A teacher opens this cover once in a long while to change the battery in the Ø94 mm turning base of a desktop robot arm. Taking the turning axis and the deck's top as datum (mm), it lies on the base's wall, radii 44.6 to 47, which stops 2.8 below the deck, and on a Ø5.4 pillar at (0, 41). The battery's top is 3.0 below the deck. Its straight edge meets the electronics lid at y 6.5, where the lid has a 45° undercut, 2.1 deep, from x 20.7 to 39.3, and a round Ø6.8 lug at (15.5, 4.5); the arm's post ends at y 6.4. The arm swings 0.3 above the deck as far as y 12.4, so the cover has to come away sideways. It sees finger loads and, at the ends of the arm's swing, the arm itself, as far as y 10.4: at one end it comes down on the deck's rim, near x -45, with up to about 30 N, at the other on the deck at x 38, with up to about 10 N. It is used indoors, and 200 a year are wanted.

With 0.3 mm between deck and arm, nothing can be lifted off here, so the cover slides in toward the lid and is held at both edges. A 45° tongue, 2 mm deep and 18 mm long, goes under the lid's undercut. One screw at the far rim, at (0, 41), does the rest, so a battery change takes one screw.

The plate is 2.8 mm thick, which brings it flush and leaves 0.2 mm over the battery. Where the arm lands on the rim, the base's wall stands right under the plate. At x 38 it lands up to 5.8 mm inside the wall, and 10 N bend the plate with 58 N mm; even a strip only as wide as the landing, 3.7 mm, bears that at 12 MPa, and PLA breaks at about 50. Its outer edge follows the base at radius 47 mm with a 1 mm chamfer. A round notch clears the lid's lug by 0.2 mm.

I sink the screw head only 1 mm, which keeps 1.8 mm of plastic under it. The head stands a little proud, but the arm never passes there.

It is printed flat in PLA with the show face up. The tongue's slope faces upward, so it needs no support.

The model, in CadQuery:

```python
"""Battery cover. Opened only to change the pack, which is rolled up on its near edge and lifted past the arm; it is charged in place.
The turning axis is z; z = 0 is the table, and the deck's top lies at z = 44."""

import cadquery as cq

SEAT = 0.2  # room round a part that lies in a pocket
PUSH = 0.1  # room a side in a spigot or key
CLEAR_D = 2.3
HEAD_D = 4.4
DRUM_R = 47
DECK_Z = 44
DECK_CHAMFER = 1
DECK_T = 2.8
LEDGE_Z = DECK_Z - DECK_T
SEAM_Y = 6.6
LID_SCREW = (15.5, 4.5)
COVER_SCREW, COVER_SUNK, TONGUE_X, TONGUE = (0, 41), 1, (21, 39), 2

far, seam = 2 * DRUM_R, SEAM_Y + PUSH

lid_side = (
    cq.Workplane("XY")
    .box(2 * far, far + seam, far, centered=(True, False, False))
    .translate((0, -far, 0))
)

tongue = (  # slides under the lid
    cq.Workplane("YZ", origin=(TONGUE_X[0], 0, 0))
    .polyline([(seam, LEDGE_Z), (seam - TONGUE, LEDGE_Z), (seam, LEDGE_Z + TONGUE)])
    .close()
    .extrude(TONGUE_X[1] - TONGUE_X[0])
)

cover = (
    cq.Workplane("XY", origin=(0, 0, LEDGE_Z))
    .circle(DRUM_R)
    .extrude(DECK_T)
    .faces(">Z")
    .edges()
    .chamfer(DECK_CHAMFER)
    .cut(lid_side)
    .copyWorkplane(cq.Workplane("XY", origin=(0, 0, DECK_Z)))
    .pushPoints([LID_SCREW])
    .hole(HEAD_D + 2.4 + 2 * SEAT, DECK_T)
    .pushPoints([COVER_SCREW])
    .cboreHole(CLEAR_D, HEAD_D, COVER_SUNK, DECK_T)
    .union(tongue)
)

result = cover
```
